Inside a welding robot's wrist, a belt pulley drives a small bevel gear that turns the torch. This shaft joins them. Distances are to the right of the wrist's middle, in mm.

- Bevel pinion: bore 6, from 49 to 58, with a 2 mm cross hole at 55.5. Its teeth are centred at 50, at a mean radius of 6.75.
- Two 608 ball bearings (bore 8), at 60 to 67 and 73 to 80, with a spacer between their inner rings.
- Pulley: bore 8, from 80 to 87, with a keyway for a 2 × 2 × 6 key. Only the outer end is open for fastening it.
- The pinion's depth in mesh is set at assembly by shims of 0.1 to 0.5, bore 8.1.
- Torque: 1.4 N m lasting, 2.8 N m at peak, both ways.
- 1,200 shafts a year.

The bores of the bought parts set the diameters; what is left is how to locate everything along 38 mm. I turn the shaft from 42CrMo4, quenched and tempered to 1,100 MPa, have it gas nitrided and then grind its seats.

A collar 11 mm across separates the pinion from the bearings. The pinion presses on up to one side of it, and the shim lies between the other side and the first bearing, so changing the shim moves the pinion in its mesh. At the outer end an M3 thread takes a screw and washer. With a shim of 0.3, the shaft stops 0.8 mm short of the pulley's face, so the washer clamps pulley, bearings, spacer and shim against the collar. That gap shrinks with the shim, and each bearing may be 0.12 mm narrow: with a shim of 0.1, 0.36 mm is left. A shaft 0.5 mm longer would meet the washer 0.14 mm too soon and leave them all loose; one 0.3 mm longer would clear it by only 0.06, less than the ±0.1 that I allow on its length. So it ends at 86.2.

A 2 mm cross hole pins the pinion, and a keyseat 1.2 mm deep drives from the pulley. The keyseat starts at 80.2, clear of the bearing even with a shim of 0.5, and the key needs all the length from there to the shaft's end. So it is open at that end, and the washer keeps the key in.

At the cross hole, the weakest place, 9.2 mm³ of section modulus is left. At peak, 2.8 N m / 6.75 mm = 415 N acts 5.5 mm away: 250 MPa of bending. The torque adds 2.8 N m / 30.4 mm³ = 92 MPa of shear, and √(250² + 3 × 92²) makes 296 MPa, against 900 at yield.

That holds for a single peak, but the shaft turns, so its bending reverses with every turn. Beside a cross hole, C45 bears only some 200 MPa of that without end: enough for the 125 of the lasting torque, too little for the 250 at peak. The torque reverses too, at every start and stop, so at peak the full 296 counts. Hence the 42CrMo4, which bears some 280 there. That alone falls short, so the shaft is also gas nitrided, which adds at least a third: some 370, a quarter more than the peak asks. The cross hole is drilled before that, so that its edges harden too, and the M3 thread is plugged, so that it stays tough. Grinding then takes no more than 0.03 mm off the seats, which leaves most of the hard skin.

CAD program (build123d, mm):

```python
"""Axis 6 input shaft, along Y, with the wrist's middle at 0 and its right toward -Y.

42CrMo4, quenched and tempered to 1,100 MPa; gas nitrided after drilling and milling, with the thread plugged; seats ground last.
"""

import math
from collections import namedtuple
from build123d import *

Land = namedtuple("Land", "side level outline height", defaults=(7,))
Holes = namedtuple("Holes", "side level spots d depth kind sink fine", defaults=("clear", None, None))  # sink: (diameter, depth) of a counterbore; fine: a fine pitch
ADD = Mode.ADD
CUT = Mode.SUBTRACT
ORIGIN = (0, 0)
PITCH = {3: 0.5, 4: 0.7, 5: 0.8, 6: 1, 8: 1.25, 10: 1.5, 12: 1.75, 14: 2, 16: 2}
PRESS = 0.02
FINE_PRESS = 0.005


def polar(radius, angle, about=ORIGIN):
    return about[0] + radius * math.cos(math.radians(angle)), about[1] + radius * math.sin(math.radians(angle))


def point(side, level, at=ORIGIN):
    u, v = at
    return Vector({"X": (level, u, v), "Y": (u, level, v), "Z": (u, v, level)}[side[-1]])


def sense(side):
    return -1 if side[0] == "-" else 1


def way(side):
    return point(side, sense(side))


def plane(side, level):
    """The plane at that level whose own x and y are the two numbers of a place."""
    along, across = point(side, 0, (1, 0)), point(side, 0, (0, 1))
    return Plane(point(side, level), x_dir=along, z_dir=along.cross(across))


def bends(outline):
    """For each circle of an outline: where the string meets it, the middle of its arc, and where it leaves."""
    pairs = zip(outline, outline[1:] + outline[:1])
    normals = [math.degrees(math.atan2(b[1] - a[1], b[0] - a[0]) - math.acos((a[2] - b[2]) / math.dist(a[:2], b[:2]))) for a, b in pairs]
    arcs = []
    for (u, v, r), first, last in zip(outline, normals[-1:] + normals[:-1], normals):
        sweep = (last - first) % 360 - 360 * (r < 0)
        arcs.append([polar(r, first + sweep * share, (u, v)) for share in (0, 0.5, 1)])
    return arcs


def sketch(outline):
    if len(outline) == 1:
        return Face(Wire.make_circle(outline[0][2], Plane(outline[0][:2])))
    arcs = bends(outline)
    return Face(Wire([edge for arc, onward in zip(arcs, arcs[1:] + arcs[:1]) for edge in (Edge.make_three_point_arc(*arc), Edge.make_line(arc[2], onward[0]))]))


def prism(axis, outline, start, end, mode=ADD, draft=0):
    """Extrudes an outline from one level to another; with draft it narrows on the way."""
    face = plane(axis, start) * sketch(outline)
    onward = point(axis, end - start)
    return extrude(face if face.normal_at().dot(onward) > 0 else -face, onward.length, taper=draft, mode=mode)


def chamfered(profile):
    """The corners (diameter, level) of a turned section; a third number breaks that corner by so much."""
    corners = []
    for before, here, after in zip(profile[-1:] + profile[:-1], profile, profile[1:] + profile[:1]):
        if len(here) == 2:
            corners.append(here)
            continue
        for other in (before, after):
            share = here[2] / math.hypot((other[0] - here[0]) / 2, other[1] - here[1])
            corners.append((here[0] + share * (other[0] - here[0]), here[1] + share * (other[1] - here[1])))
    return corners


def turned(side, profile, at=ORIGIN, mode=ADD):
    """Revolves a section of corners (diameter, level) about an axis."""
    section = Face(Wire.make_polygon([point(side, level, (at[0], at[1] - d / 2)) for d, level in chamfered(profile)]))
    return revolve(section, Axis(point(side, 0, at), way(side)), mode=mode)


def face_off(*lands):
    for land in lands:
        prism(land.side, land.outline, land.level, land.level + sense(land.side) * land.height, CUT)


def pitch_of(holes):
    return holes.fine or PITCH.get(holes.d, 0)


def tap_drill(holes):
    """Diameter and depth of the core hole of a blind thread."""
    return round(holes.d - pitch_of(holes), 2), holes.depth + math.ceil(2.5 * pitch_of(holes))


def drill(*patterns, frame=Location()):
    for holes in patterns:
        steps = ([holes.sink] if holes.sink else []) + [(holes.d, holes.depth)] + ([tap_drill(holes)] if holes.kind == "tap" else [(holes.d - 0.2, holes.depth + 1)] * (holes.kind == "ream"))
        section, top = [(0, 0)], 0
        for d, depth in steps:
            section += [(d, top), (d, depth)]
            top = depth
        if holes.kind == "countersunk":
            section = [(0, 0), (holes.sink[0], 0), (holes.d, holes.sink[1]), (holes.d, top)]
        section = [(d, holes.level - sense(holes.side) * depth) for d, depth in section + [(0, top)]]
        add([frame * turned(holes.side, section, at, Mode.PRIVATE) for at in holes.spots], mode=CUT)


SHIM = 0.3
INPUT_SHAFT_6 = [(0, -86.2), (8 - PRESS, -86.2, 0.3), (8 - PRESS, -80.5), (8 + FINE_PRESS, -80), (8 + FINE_PRESS, -60 + SHIM), (11, -60 + SHIM), (11, -58), (6 + PRESS, -58), (6 + PRESS, -49, 0.3), (0, -49)]
END_TAP_6 = Holes("-Y", -86.2, [ORIGIN], 3, 7, "tap")
KEYSEAT_6 = Land("+X", 2.8, [(-88, 0, 1), (-81.2, 0, 1)], 2)  # open at the end of the shaft, where the washer keeps the key in
PINION_PIN = Holes("+Z", 3.1, [(0, -55.5)], 2, 6.2)


def keyed_shaft(profile, keyseats, *holes):
    with BuildPart() as shaft:
        turned("Y", profile)
        drill(*holes)
        face_off(*keyseats)
    return shaft.part


result = keyed_shaft(INPUT_SHAFT_6, [KEYSEAT_6], END_TAP_6, PINION_PIN)
```
